On each ear of a robot toy sits a disc that should look like one of the building system's gears, which have module 1. It drives nothing. It does have work to do: it carries the lower ends of the headphones.

Measure from the ear axle, a 4.75 mm cross axle with 1.8 mm ribs, and from the disc's middle plane. Two cross ends of the same section enter from outside, 8 mm in front of the axle and 8 mm behind it, and reach 3.8 mm past the middle plane. Their shoulders stop 4.1 mm outside that plane. On the inner side a hub's face lies at 4.1 mm, and a rim 42.6 mm wide inside surrounds the disc. If the robot is snatched up by its headphones, each end pulls upward with 4 N. We need 100,000 a year.

With module 1, 36 teeth give an outside diameter of 38 mm, which leaves 2.3 mm all round inside the rim. Both edges of the teeth are bevelled, so the disc looks like a double bevel gear. The teeth need no true flanks, since nothing meshes.

It is moulded in ABS, 7.8 mm thick between hub and shoulders. There are five cross holes: one for the axle and four at 8 mm round it. The headphones use two, and with four the disc can go on in any quarter turn.

A solid disc this thick would sink, so both faces are dished by 2.9 mm, down to a 2 mm web. Two crossing bars, 7 mm wide and full height, stay round the holes and hold the cross ends along nearly the disc's whole 7.8 mm. About 1.1 mm of wall is left beside each hole, plenty for 4 N. Shallow slits run along the bars. The mould parts through the middle of the teeth. Straight walls in the dishes and slits would scuff on the mould's cores, so these walls have 1° of draft. That makes each dish 0.05 mm narrower per side at its floor and leaves the bars' 7 mm at the faces.

The part in FreeCAD (millimetres):

```python
"""Ear gear. Double bevel gear of module 1; it meshes with nothing."""

import math
import FreeCAD as App
import Part
from FreeCAD import Vector

U = 8
THICK, WIDE = 7.8, 7.4  # a beam along and across its holes
CORE_DRAFT = 0.55
DRAFT = 1  # the walls of dishes and slits lean so much, to leave the mould's cores
AXLE, RIB, RIB_ROOT = 4.75, 1.8, 0.4
GRIP = 0.03  # a cross hole pinches its axle by so much, at the ribs' tips in the hole's middle
CROSS_PLAY = 0.02  # across the ribs' flanks the hole is so much wider than its axle, so that a child can push the axle in and pull it out
EAR_TEETH, EAR_GEAR_D, EAR_GEAR_ROOT, EAR_GEAR_FACE, EAR_BEVEL = 36, 38, 33.6, 30, 2
EAR_SLIT = 22, 1, 0.8  # length, width and depth of the slits through the gear's cross holes
Z = Vector(0, 0, 1)


def polar(radius, degrees):
    return Vector(radius * math.cos(math.radians(degrees)), radius * math.sin(math.radians(degrees)), 0)


def line(start, end):
    return Part.LineSegment(start, end).toShape()


def arc(start, middle, end):
    return Part.Arc(start, middle, end).toShape()


def cross(z, tips=0.0, flanks=0.0, grow=0.0):
    """An axle's section, or a hole's that is so much wider over the ribs' tips and across their flanks."""
    radius = (AXLE + tips) / 2 + grow  # the ribs' round tips run in a pin hole
    side = (RIB + flanks) / 2 + grow
    centre = RIB / 2 + RIB_ROOT  # of the round between two ribs
    end = math.sqrt(radius ** 2 - side ** 2)
    middle = centre - (centre - side) * math.sqrt(0.5)
    edges = []
    for turn in (0, 90, 180, 270):
        rotation = App.Rotation(Z, turn)
        a, b, c, d, e, f, g = [
            rotation.multVec(Vector(x, y, z))
            for x, y in (
                (centre, -side), (end, -side), (radius, 0), (end, side),
                (centre, side), (middle, middle), (side, centre),
            )
        ]
        edges += [line(a, b), arc(b, c, d), line(d, e), arc(e, f, g)]
    return Part.Wire(edges)


def cross_hole():
    """A through hole along z, tightest in the middle."""
    length = U / 2
    grow = length * math.tan(math.radians(CORE_DRAFT))
    return Part.makeLoft([
        cross(-length, -GRIP, CROSS_PLAY, grow),
        cross(0, -GRIP, CROSS_PLAY),
        cross(length, -GRIP, CROSS_PLAY, grow),
    ], True, True)


def recesses(section, depth, turns, face=THICK / 2):
    """The same pocket in the upper and the lower face, as wide as its section at the face and narrower at its floor."""
    inset = depth * math.tan(math.radians(DRAFT))
    pocket = Part.makeLoft([section(-face, 0), section(depth - face, inset)], True, True)
    return [
        pocket.rotated(Vector(), Z, turn).rotated(Vector(), Vector(1, 0, 0), flip)
        for flip in (0, 180) for turn in turns
    ]


def dish(z, inset):
    """A quarter of the dish, between the rim, two ribs and the walls around the holes."""
    radius = EAR_GEAR_FACE / 2 - inset
    rib = 1.2 / 2 + inset
    wall = (WIDE - 0.4) / 2 + inset
    centre = U + WIDE / 2 - (WIDE - 0.4) / 2
    inner = centre + math.sqrt(wall ** 2 - rib ** 2)
    outer = math.sqrt(radius ** 2 - rib ** 2)
    s = math.sqrt(0.5)
    a, b = Vector(inner, rib, z), Vector(outer, rib, z)
    c, d = Vector(rib, outer, z), Vector(rib, inner, z)
    e, f, g = Vector(wall, centre, z), Vector(wall, wall, z), Vector(centre, wall, z)
    return Part.Wire([
        line(a, b),
        arc(b, Vector(radius * s, radius * s, z), c),
        line(c, d),
        arc(d, Vector(wall * s, centre + wall * s, z), e),
        line(e, f),
        line(f, g),
        arc(g, Vector(centre + wall * s, wall * s, z), a),
    ])


def slit(z, inset):
    length, width, depth = EAR_SLIT
    x, r = (length - width) / 2, width / 2 - inset
    a, b, c, d = Vector(-x, -r, z), Vector(x, -r, z), Vector(x, r, z), Vector(-x, r, z)
    return Part.Wire([
        line(a, b), arc(b, Vector(x + r, 0, z), c),
        line(c, d), arc(d, Vector(-x - r, 0, z), a),
    ])


def toothed(teeth, outside, root, tip_share, root_share):
    step = 360 / teeth
    return [polar(d / 2, (k + share / 2) * step) for k in range(teeth) for d, share in ((root, -root_share), (outside, -tip_share), (outside, tip_share), (root, root_share))]


def tapered(points, height, taper):
    """A solid that narrows from the outline at z = 0 both ways; the tooth roots are round above and sharp below."""
    inset = height * math.tan(math.radians(taper))
    up = Vector(0, 0, height)
    count = len(points)
    inward = [
        Vector(p.y - q.y, q.x - p.x, 0).normalize()
        for p, q in zip(points, points[1:] + points[:1])
    ]
    faces, rim = [], []
    lower, arrive, leave, rounds = [], [], [], []
    for i, p in enumerate(points):
        before, after = inward[i - 1], inward[i]
        corner = p + (before + after) * (inset / (1 + before.dot(after)))
        lower.append(corner - up)
        if before.cross(after).z < 0:
            start, end = p + before * inset + up, p + after * inset + up
            middle = p + (before + after).normalize() * inset + up
            angle = math.degrees(before.getAngle(after))
            faces.append(line(p, end).revolve(p, Z, angle))
            rounds.append(arc(start, middle, end))
        else:
            start = end = corner + up
            rounds.append(None)
        arrive.append(start)
        leave.append(end)
    for i, p in enumerate(points):
        j = (i + 1) % count
        q = points[j]
        faces.append(Part.Face(Part.makePolygon([p, q, arrive[j], leave[i], p])))
        faces.append(Part.Face(Part.makePolygon([p, q, lower[j], lower[i], p])))
        if rounds[i]:
            rim.append(rounds[i])
        rim.append(line(leave[i], arrive[j]))
    faces.append(Part.Face(Part.Wire(rim)))
    faces.append(Part.Face(Part.makePolygon(lower + lower[:1])))
    return Part.makeSolid(Part.Shell(faces))


h, face = THICK / 2, EAR_GEAR_FACE / 2
part = tapered(toothed(EAR_TEETH, EAR_GEAR_D, EAR_GEAR_ROOT, 0.3, 0.7), h, 3)

tip = EAR_GEAR_D / 2 + 0.3
profile = [(0, -h), (face + 1.2, -h), (tip, EAR_BEVEL + 0.4 - h), (tip, h - EAR_BEVEL - 0.4), (face + 1.2, h), (0, h), (0, -h)]
bevel = Part.Face(Part.makePolygon([Vector(x, 0, z) for x, z in profile]))
part = part.common(bevel.revolve(Vector(), Z, 360))

cuts = recesses(dish, 2.9, (0, 90, 180, 270))
cuts += recesses(slit, EAR_SLIT[2], (0, 90))
hole = cross_hole()
cuts += [hole.translated(place) for place in (Vector(), Vector(U, 0, 0), Vector(0, U, 0), Vector(-U, 0, 0), Vector(0, -U, 0))]
for tool in cuts:
    part = part.cut(tool)

result = part
Part.show(result)
```
